A robot's suspension arm, an aluminium plate 25 thick, swings on a fixed 25 mm pin. This part sits in the arm and holds the two plastic bushes that run on the pin.

Measure from the middle of the pin's free length, which is 72 between two flat faces. The arm lies from −13 to +12 and has a 38 bore; the part goes in from the + side. The bushes are 28 outside and 21 long, including a flange 35 across and 1.5 thick. One goes in at each end, with its flange toward the flat face. Leave 0.2 to 0.6 of end play in total.

The pin sees 1.14 kN across it, plus 22 N m of tilt, because the wheel stands outboard. Motion is 4.8 degrees each way, all day, in floor dust. Quantity: 400 a year.

The tilting moment is the problem here. Bushes held only within the 25 mm plate would be too close together, so the sleeve runs nearly the full length between the faces: 68.6 mm. With two 1.5 flanges that leaves 0.4 of end play.

The bush centres are then 49 apart. The worse bush carries 570 N plus 22 N m / 0.049 m = 450 N, about 1.0 kN. On 25 x 19.5 mm that is 2.1 MPa, which is easy for plastic.

I turn it from C45, with outside and bore in one chucking so that the bushes line up. The seat in the arm is 38.06, a press fit. Ahead of it the outside drops to 37.6 over a short taper, so the sleeve slides about 21 mm into the 25 mm bore, which guides it, before it starts to press. A 44 collar then stops it against the arm's outer face and sets its position.

CAD program (build123d, mm):

```python
"""Pivot sleeve."""

from build123d import *

ROCKER_X = 236
ROCKER_T = 25
STUB_END = 188
PIN_GRIP = 72
BUSH = (28, 21, 35, 1.5)
SLEEVE_D = 38
SLEEVE_COLLAR = 44
PIVOT_X = STUB_END + PIN_GRIP / 2
SLEEVE_HALF, SLEEVE_TIGHT = PIN_GRIP / 2 - BUSH[3] - 0.2, 0.06


def chamfered(corners):
    """(diameter, z) or (diameter, z, chamfer) round a closed half section -> (radius, z)."""
    points, out = [Vector(c[0] / 2, c[1]) for c in corners], []
    for k, (corner, p) in enumerate(zip(corners, points)):
        near = (points[k - 1], points[(k + 1) % len(points)])
        out += [p + (q - p).normalized() * corner[2] for q in near] if len(corner) > 2 else [p]
    return [(p.X, p.Y) for p in out]


def turned(corners):
    with BuildSketch(Plane.XZ) as section:
        with BuildLine():
            Polyline(*chamfered(corners), close=True)
        make_face()
    return section.sketch


SLEEVE_SEAT = ROCKER_X - PIVOT_X
SLEEVE_OUT = [(SLEEVE_D - 0.4, -SLEEVE_HALF, 0.5), (SLEEVE_D - 0.4, SLEEVE_SEAT - ROCKER_T - 2), (SLEEVE_D + SLEEVE_TIGHT, SLEEVE_SEAT - ROCKER_T), (SLEEVE_D + SLEEVE_TIGHT, SLEEVE_SEAT), (SLEEVE_COLLAR, SLEEVE_SEAT, 0.3), (SLEEVE_COLLAR, SLEEVE_HALF, 0.5)]
SLEEVE_IN = [(BUSH[0], SLEEVE_HALF, 0.5), (BUSH[0], -SLEEVE_HALF, 0.5)]

with BuildPart() as sleeve:
    revolve(turned(SLEEVE_OUT + SLEEVE_IN), Axis.Z)

result = sleeve.part
```
